A driverless rack carrier rolls on two driven wheels, and this hub joins each wheel's elastic tyre, 185 mm in diameter and 50 wide, to a planetary reducer. Measured from the reducer's output face, which has a 40 mm pilot and six M8 threads on a 63 mm circle, the 100 mm reducer body begins 6 mm inboard, screw heads reaching out to 134 mm in diameter begin 32 mm inboard, and the vehicle's flank ends 25 mm outboard; a 120 mm cap, 2 mm thick and held by six M4 screws on a 70 mm circle, covers the middle. Each wheel carries 3 kN and up to 130 Nm on indoor concrete, and 600 hubs are needed a year.

The tyre is 50 wide but only 25 mm are free outboard of the output face, so most of the wheel has to reach back over the reducer. I make the hub a dish: a 16 mm web on the output face, and a rim that runs 31 mm inboard, 1 mm short of the screw heads. The dish is 132 mm wide at the web and opens to 136, which clears the heads.

Cast iron suits this shape, and sand casting needs only a pattern for 600 a year. Turning in two chuckings then makes the pilot, the faces and the rim true. The rim has a raised crown, 170 in diameter and 40 wide, between 150 mm shoulders, so the tyre can wrap round both flanks and can't creep sideways.

The M8 heads sink 8.5 mm into the web, which leaves 7.5 under them. At 130 Nm each screw's joint passes 130 / 0.0315 / 6 = 690 N. A 3 mm recess takes the cap.

The part in OpenSCAD (millimetres):

```openscad
// Wheel hub.

$fn = 96;

PITCH = 0.7;  // M4
CLEAR = 9;    // M8
LEAD_IN = 0.5;
RAIL_Y = 350;
WHEEL_W = 50;
WHEEL_Y = 415;
HUB_D = 150;
CAP_D = 120;
CAP_PCD = 70;
RIM_PCD = 136;
REDUCER_OUT = 46;
WHEEL_PILOT = 40;
WHEEL_PCD = 63;
DISH_D = 132;
HUB_WEB = 16;
eps = 0.01;

HUB_FACE = WHEEL_Y - RAIL_Y - REDUCER_OUT;
HUB_BACK = HUB_FACE - WHEEL_W;
// the tread wraps round a blasted and primed crown of the rim
CROWN_D = 170;
FLANK = 5;
CROWN = [
    [HUB_D / 2, HUB_BACK + FLANK],
    [CROWN_D / 2, HUB_BACK + FLANK],
    [CROWN_D / 2, HUB_FACE - FLANK],
    [HUB_D / 2, HUB_FACE - FLANK]
];

module polar(r, n, start = 0) {
    for (i = [0 : n - 1])
        rotate([0, 0, start + i * 360 / n])
            translate([r, 0, 0])
                children();
}

// A hole down from z = 0.
module hole(r, depth) {
    translate([0, 0, -depth])
        cylinder(r = r, h = depth + eps);
}

// A blind thread, with its drill's run-out.
module tapped(d, depth) {
    hole(d / 2, depth);
    hole((d - PITCH) / 2, depth + 2 * PITCH);
}

module body() {
    rotate_extrude($fn = 240)
        polygon(concat(
            [
                [WHEEL_PILOT / 2, LEAD_IN],
                [WHEEL_PILOT / 2 + LEAD_IN, 0],
                [DISH_D / 2, 0],
                [DISH_D / 2 + 2, HUB_BACK],
                [HUB_D / 2, HUB_BACK]
            ],
            CROWN,
            [
                [HUB_D / 2, HUB_FACE],
                [CAP_D / 2 + 1, HUB_FACE],
                [CAP_D / 2 + 1, HUB_WEB],
                [WHEEL_PILOT / 2, HUB_WEB]
            ]
        ));
}

difference() {
    body();
    translate([0, 0, HUB_WEB]) {
        polar(WHEEL_PCD / 2, 6, 30) {
            hole(CLEAR / 2, HUB_WEB + 1);
            hole(7, 8.5);
        }
        polar(CAP_PCD / 2, 6)
            tapped(4, 8);
    }
    translate([0, 0, HUB_FACE])
        polar(RIM_PCD / 2, 12, 15)
            hole(4, 5);
}
```
